Lift is needed high in the front of a pool cleaner, so that it rights itself under water. One float goes into a closed pocket on each side.

- Lift: at least 0.35 N each.
- Pocket, measured at its mouth: a trapezium with parallel sides of 152 and 86.5 mm, 32.7 mm apart, and both ends at 45°. The walls draw in by about 0.2 mm toward the floor.
- Depth from the pocket's floor to its lid, once welded: 18.7 mm at the long side, falling to 15.3 mm at the short side.
- The lid can be given ribs that reach down to whatever thickness you choose.
- The lid's weld may leak one day, at up to 3 m of depth. The lift must not be lost then.
- 40,000 a year, two per cleaner.

A leak must not cost the lift, so the float is closed-cell foam, which keeps its gas even when the pocket floods. Sheet foam is die-cut in one stroke, which suits a plain outline and 40,000 pieces.

The lid slopes, but a sheet is flat. I take 12 mm: it leaves at least 3.3 mm under the lid's low side for ribs that hold the float down, and no second cut is needed for a slope. The outline follows the pocket 0.35 mm inside its mouth, so it still drops in where the walls draw in. Corners have 1 mm radius.

The area is 32 x (150 + 86) / 2, or about 3,780 mm². Times 12 mm that displaces 45 cm³, or 0.44 N, less a few hundredths for the foam's own weight. How far the foam shrinks at 3 m is to be tested.

The part in FreeCAD (millimetres):

```python
"""Front float."""

import math
import FreeCAD as App
import Part
from FreeCAD import Vector

LEAN = 45
AXIS_Z = 35  # the cleaner's suction tube leans by LEAN; its axis crosses x = 0 at this height
SIN = math.sin(math.radians(LEAN))
BAND = 3.2
FRONT_X = -76
TOP_Z = 185.5
FRONT = ((FRONT_X, TOP_Z), 76.5, 115.6)  # corner, inner, outer
FILL_T, FILL_PLAY = 12, 0.35  # floats


def across(x, z):
    return (z - AXIS_Z - x) * SIN


def field(pocket, inset):
    """Corners (u, v) of the pocket's trapezoid, so far inside its walls' outer faces."""
    corner, inner, outer = pocket
    reach = abs(across(*corner)) - inset / SIN
    low, high = inner + inset, outer - inset
    return [(low - reach, low), (reach - low, low), (reach - high, high), (high - reach, high)]


corners = [Vector(u, v, 0) for u, v in field(FRONT, BAND + FILL_PLAY)]

part = Part.Face(Part.makePolygon(corners + corners[:1])).extrude(Vector(0, 0, FILL_T))
upright = [e for e in part.Edges if e.BoundBox.ZLength > FILL_T / 2]
result = part.makeFillet(1, upright)

Part.show(result)
```
